- Upper part of a powered leg orthosis's shank; it turns at the knee. Datum: knee axis with the leg straight; x forward, y up.
- Hangs between two plates 42 mm apart, on a 20 mm axle with two bearings 20 × 42 × 12.
- Flexes 0 to 72° with up to 80 N m.
- A push rod does this. It swings about (64, 234), its eye stands 199.5 to 269.5 mm from there, and it gives 1.74 kN continuously, more in short peaks. Eye: bore 10, ball 14 wide, head 28 across.
- A 20 mm square bar must slide 130 mm in its lower end, with at least 60 mm still held.
- Bolted to its flanks at x = 10: a cuff clamp (two M5 at y = −145 and −175) and a foot-lifter bracket (two M6 at −92 and −118). The cuff itself sits 150 mm to the side of the stem's middle, and takes the knee's torque to the patient's shank.
- 120 a year.

Lever length and angle come first. A 58 mm lever, 36° above the forward line with the leg straight, swings to both sides of square to the rod as the knee bends 72°. The eye's distance then runs from 200.6 to 268.6 mm, inside the rod's travel. The smallest effective arm is 43.9 mm, so 80 N m needs 1.82 kN, a short peak.

Hub, lever and stem are milled from one piece of 6061, as a joint between them would sit where the moment is greatest. The hub is 36 mm wide. Its two bearing seats leave a 12 mm shoulder between them. The lever's fork is 15 mm wide for the 14 mm ball, with 10.5 mm cheeks.

The stem is 36 mm square and 240 long. Its groove, 20.2 mm wide and deep, is open to the rear so a cutter reaches it, and six M4 threads take a closing cover. Even with the groove, 80 N m gives only about 20 MPa in bending. The cuff also twists the stem, as it sits 150 mm to the side. If it takes all 80 N m at y = −160, it pushes with 500 N, which makes 75 N m of twist. The 15.8 × 36 mm in front of the groove bears that alone at about 33 MPa. Together, √(20² + 3 × 33²) is about 60 MPa, against a yield of about 275 MPa for 6061-T6. Hard anodising protects the sliding faces. The bearing seats, pin bore and threads are masked, as a coat 0.04 mm thick would make a seat 0.04 mm smaller and spoil its N7 fit.

The model, in FreeCAD:

```python
"""Shank head."""

import math
import FreeCAD as App
import Part
from FreeCAD import Vector

X, Y, Z = Vector(1, 0, 0), Vector(0, 1, 0), Vector(0, 0, 1)
SIDES = (-1, 1)
THREAD_PITCH = {3: 0.5, 4: 0.7, 5: 0.8, 6: 1.0, 8: 1.25, 10: 1.5, 12: 1.75, 16: 2.0}
LEAD_IN = 0.5
BEARING_SEAT = 41.98  # 42 N7, for a 6004
HUB_R = 30
HUB_W = 36
LEVER, LEVER_R, FORK_W, FORK_ROOT, KNEE_LEVER_ANGLE, PIN_LOCK_Z = 58, 12, 15, 36, 36, 12.5
STEM_L = 240
SHANK_BAR = 20
SHANK_COVER_VS = (40, 240)
SHANK_COVER_SCREWS = [(v, s * 14) for v in (50, 140, 230) for s in SIDES]
UPPER_CUFF = (10, -160)
CLAMP_SCREW = 15
LIFTER_SCREWS = [(10, -92), (10, -118)]


def polar(r, angle, about=(0, 0)):
    return about[0] + r * math.cos(math.radians(angle)), about[1] + r * math.sin(math.radians(angle))


def drill(part, d, spots, side=Z, depth=None):
    """Holes from the face that looks toward 'side'; without a depth they go right through."""
    tools = []
    for p in spots:
        p = Vector(*p)
        if depth:
            tools.append(Part.makeCylinder(d / 2, depth, p, side * -1))
        else:
            tools.append(Part.makeCylinder(d / 2, 600, p - side * 300, side))
    return part.cut(tools)


def tap(part, d, spots, side, depth):
    """Blind threads, drilled two pitches deeper."""
    part = drill(part, d, spots, side, depth)
    return drill(part, round(d - THREAD_PITCH[d] + 0.01, 1), spots, side, depth + 2 * THREAD_PITCH[d])


def seat(part, d, depth, origin, side):
    """A bore with a lead-in."""
    bore = Part.makeCylinder(d / 2, depth, origin, side * -1)
    lead_in = Part.makeCone(d / 2 + LEAD_IN, d / 2, LEAD_IN, origin, side * -1)
    return part.cut([bore, lead_in])


def hub_and_lever(part, angle):
    """Forks the lever, and bores the hub for two bearings against a shoulder."""
    roots = [e for e in part.Edges if abs(math.hypot(e.CenterOfMass.x, e.CenterOfMass.y) - HUB_R) < 0.01 and e.BoundBox.ZLength > HUB_W - 1]
    part = part.makeFillet(6, roots)
    fork = Part.makeBox(LEVER + 20 - FORK_ROOT, 50, FORK_W, Vector(FORK_ROOT, -25, -FORK_W / 2))
    part = part.cut(fork.rotated(Vector(0, 0, 0), Z, angle))
    part = drill(part, 10, [polar(LEVER, angle)])
    # The pin lock starts 1 mm clear of the round tip
    part = drill(part, 4, [(*polar(LEVER + LEVER_R + 1, angle), PIN_LOCK_Z)], Vector(*polar(1, angle)), LEVER_R - 3 + 1)
    part = drill(part, 36, [(0, 0)])
    for s in SIDES:
        part = seat(part, BEARING_SEAT, 12, Vector(0, 0, s * HUB_W / 2), Z * s)
    return part


def lever_face(z):
    a, b = Vector(0, -LEVER_R, z), Vector(LEVER, -LEVER_R, z)
    c, d = Vector(LEVER, LEVER_R, z), Vector(0, LEVER_R, z)
    return Part.Face(Part.Wire([
        Part.LineSegment(a, b).toShape(),
        Part.Arc(b, Vector(LEVER + LEVER_R, 0, z), c).toShape(),
        Part.LineSegment(c, d).toShape(),
        Part.LineSegment(d, a).toShape(),
    ]))


STEM = HUB_W / 2
SHANK_CLAMP_SCREWS = [(UPPER_CUFF[0], UPPER_CUFF[1] + s * CLAMP_SCREW) for s in SIDES]

groove = Part.makeBox(
    SHANK_BAR + 0.2, STEM_L + 20 - SHANK_COVER_VS[0] + 4, SHANK_BAR + 0.2,
    Vector(-STEM, -STEM_L - 20, -SHANK_BAR / 2 - 0.1))
groove = groove.makeFillet(6, [e for e in groove.Edges if e.BoundBox.YLength < 0.01 and e.BoundBox.ZLength < 0.01])

hub = Part.makeCylinder(HUB_R, HUB_W, Vector(0, 0, -STEM))
lever = lever_face(-STEM).extrude(Z * HUB_W)
stem = Part.makeBox(2 * STEM, STEM_L, HUB_W, Vector(-STEM, -STEM_L, -STEM))

head = hub.fuse(lever).rotated(Vector(0, 0, 0), Z, KNEE_LEVER_ANGLE)
head = head.fuse(stem).removeSplitter()
head = hub_and_lever(head, KNEE_LEVER_ANGLE)
head = head.cut(groove)
head = drill(head, 5, SHANK_CLAMP_SCREWS)
head = drill(head, 6, LIFTER_SCREWS)
head = tap(head, 4, [(-STEM, -v, z) for v, z in SHANK_COVER_SCREWS], X * -1, 9)

result = head
Part.show(result)
```
